Lid of the wiring box on an electrical plug, IP55, with live parts inside at 400 V. Take z = 0 at the joint, y = 0 at the back end, x = 0 in the middle.
- The box is 55 x 127 mm, corners R15 at the cable end and R5 at the back. A groove 1.6 wide starts 1 mm inside its edge; the seal in it lies 0.8 below the joint, is 2.2 high, and wants 15 to 30% squeeze.
- Four M3 screws come up from the box at (±7.3, -15) and (±17.2, -110), into inserts 5.7 long and 4 mm across under their knurl, which are set hot. Posts round them end at z = 0.
- Barriers inside rise to z = 11.
- Carries a 24 x 17 label, and a window with a 12 x 16 opening at (-14.5, -61.5).
- Height at most 30. Flame-retardant, 20,000 a year.

The lid has to squeeze a seal evenly and insulate, so it is a shell of flame-retardant polycarbonate, 2.5 mm thick and 24 mm high. Sides drafted 2.5° and ends 4° let it leave a plain open-and-shut mould.

A tongue 1.2 mm thick reaches 1.3 mm below the joint. It enters the groove with 0.2 mm a side, places the lid, then presses the seal from 2.2 to 1.7 mm: 23%. The screws can't squeeze it further, because the lid's four bosses stop on the box's posts. The bosses are 8 mm across at their ends, which leaves 2 mm round each insert's hole.

The back pair of screws stands only 7.3 mm from the middle, far from the side walls. A cross rib 1.5 mm thick ties those bosses to the walls, so their pull doesn't just bow the roof. The label lies in a recess 0.5 mm deep. The nose slopes at 17°.

CAD program (FreeCAD, mm):

```python
"""Cover. The joint lies at z = 24 (SEAM) here, not at z = 0; x and y are the brief's."""

import FreeCAD as App
import Part
from FreeCAD import Vector
from math import radians, tan

BOX_W, BOX_L, NOSE_R, BACK_R = 55, 127, 15, 5
SEAM, SEAM_GAP, TOP, CREASE_Y, SLOPE = 24, 0.4, 48, -77, 17
BASE_WALL = 3.6
COVER_WALL = 2.5
COVER_DRAFT = 2.5
END_DRAFT = 4
DRAFT = 0.5
TONGUE = (1.2, 2.4)
TONGUE_H = 1.3
BACK_SCREW, NOSE_SCREW = (7.3, -15), (17.2, -110)  # a wire in the box passes between the back pair
COVER_SCREWS = [(side * x, y) for x, y in (BACK_SCREW, NOSE_SCREW) for side in (-1, 1)]  # their heads are under the box, out of reach while the plug is in, so it opens only when dead
LABEL = (24, 17)
PANEL = (26, 6)
RECESS = 0.5
LABEL_Y, PANEL_Y = -37.5, -22
WINDOW_AT = (-14.5, -61.5)
WINDOW_HOLE = (12, 16)


def lean(height, angle):
    return height * tan(radians(angle))


def prism(points, direction):
    """Extrudes a closed polygon."""
    return Part.Face(Part.makePolygon(points + points[:1])).extrude(direction)


def posts(places, diameter, z0, z1):
    """Bosses that narrow from z0 to z1."""
    height, radius = abs(z1 - z0), diameter / 2
    return [Part.makeCone(radius, radius - lean(height, DRAFT), height, Vector(x, y, z0), Vector(0, 0, z1 - z0))
            for x, y in places]


def round_corners(body, inset):
    """Rounds the upright edges at the nose and at the back."""
    for end, radius in ((-BOX_L, NOSE_R), (0, BACK_R)):
        upright = [e for e in body.Edges
                   if abs(e.tangentAt(e.FirstParameter).z) > 0.9 and abs(e.CenterOfMass.y - end) < 5]
        body = body.makeFillet(radius - inset, upright)
    return body


def box_plan(inset, z0, z1):
    box = Part.makeBox(BOX_W - 2 * inset, BOX_L - 2 * inset, z1 - z0, Vector(inset - BOX_W / 2, inset - BOX_L, z0))
    return round_corners(box, inset)


def rim(outer, inner, z0, z1):
    """A band round the fuse box, between two insets."""
    return box_plan(outer, z0, z1).cut(box_plan(inner, z0, z1)).Solids[0]


def round_roof(body, z0, radius):
    """Rounds the edges between the walls that rise from z0 and the roof."""
    roof = [e for f in body.Faces if f.BoundBox.ZMin > z0 + 1 for e in f.Edges]
    return body.makeFillet(radius, [e for e in roof if sum(e.isSame(other) for other in roof) == 1])


def cover_body(inset):
    top, crease, half = TOP - inset, CREASE_Y + lean(inset, SLOPE / 2), BOX_W / 2 - inset
    nose_top = top - lean(crease + BOX_L - inset, SLOPE)
    side = [(-inset, SEAM), (-inset - lean(top - SEAM, END_DRAFT), top), (crease, top),
            (inset - BOX_L + lean(nose_top - SEAM, END_DRAFT), nose_top), (inset - BOX_L, SEAM)]
    body = prism([Vector(-BOX_W, y, z) for y, z in side], Vector(2 * BOX_W, 0, 0))
    body = body.makeFillet(10 - inset, [e for e in body.Edges
                                        if e.CenterOfMass.distanceToPoint(Vector(0, crease, top)) < 0.01])
    height = TOP - SEAM + 1
    top_half = half - lean(height, COVER_DRAFT)
    front = [(-half, SEAM), (half, SEAM), (top_half, SEAM + height), (-top_half, SEAM + height)]
    walls = prism([Vector(x, 1, z) for x, z in front], Vector(0, -BOX_L - 2, 0))
    body = round_corners(body.common(walls).Solids[0], inset)
    return round_roof(body, SEAM, 3.2 - inset)


def name_panel(y, z):
    w, h = PANEL[0] / 2, PANEL[1] / 2
    return prism([Vector(-w - 0.6, y - h, z), Vector(w - 0.6, y - h, z),
                  Vector(w + 0.6, y + h, z), Vector(-w + 0.6, y + h, z)], Vector(0, 0, -RECESS))


cover = cover_body(0).cut(cover_body(COVER_WALL))
cover = cover.cut(rim(-1, BASE_WALL, SEAM, SEAM + SEAM_GAP))
tongue = rim(*TONGUE, SEAM - TONGUE_H, SEAM + SEAM_GAP)
tongue = tongue.makeChamfer(0.2, [e for e in tongue.Edges if e.CenterOfMass.z < SEAM - TONGUE_H + 0.1])
cover = cover.fuse(tongue)

bosses = posts(COVER_SCREWS, 8.4, TOP, SEAM)  # their ends are the gasket's hard stop
rib_y, rib_z = BACK_SCREW[1], SEAM + 2
rib_top = 1.5 / 2
rib_foot = rib_top - lean(TOP - rib_z, DRAFT)
rib = prism([Vector(-BOX_W / 2, rib_y - rib_top, TOP), Vector(-BOX_W / 2, rib_y + rib_top, TOP),
             Vector(-BOX_W / 2, rib_y + rib_foot, rib_z), Vector(-BOX_W / 2, rib_y - rib_foot, rib_z)],
            Vector(BOX_W, 0, 0))  # rib that carries the back screws' pull to the walls
bosses = bosses[0].multiFuse(bosses[1:] + [rib])
for hole in posts(COVER_SCREWS, 4.02, SEAM, TOP):
    bosses = bosses.cut(hole)
bosses = bosses.common(cover_body(COVER_WALL / 2))
cover = cover.multiFuse(bosses.Solids).removeSplitter()

label_w, label_l = LABEL[0] + 1, LABEL[1] + 1
cover = cover.cut(Part.makeBox(label_w, label_l, RECESS, Vector(-label_w / 2, LABEL_Y - label_l / 2, TOP - RECESS)))
cover = cover.cut(name_panel(PANEL_Y, TOP))

window_depth = COVER_WALL + 0.5
window = Part.makeBox(WINDOW_HOLE[0], WINDOW_HOLE[1], window_depth,
                      Vector(WINDOW_AT[0] - WINDOW_HOLE[0] / 2, WINDOW_AT[1] - WINDOW_HOLE[1] / 2, TOP - window_depth))
window = window.makeFillet(1.5, [e for e in window.Edges if e.BoundBox.ZLength > 1])
cover = cover.cut(window)

result = cover
Part.show(result)
```
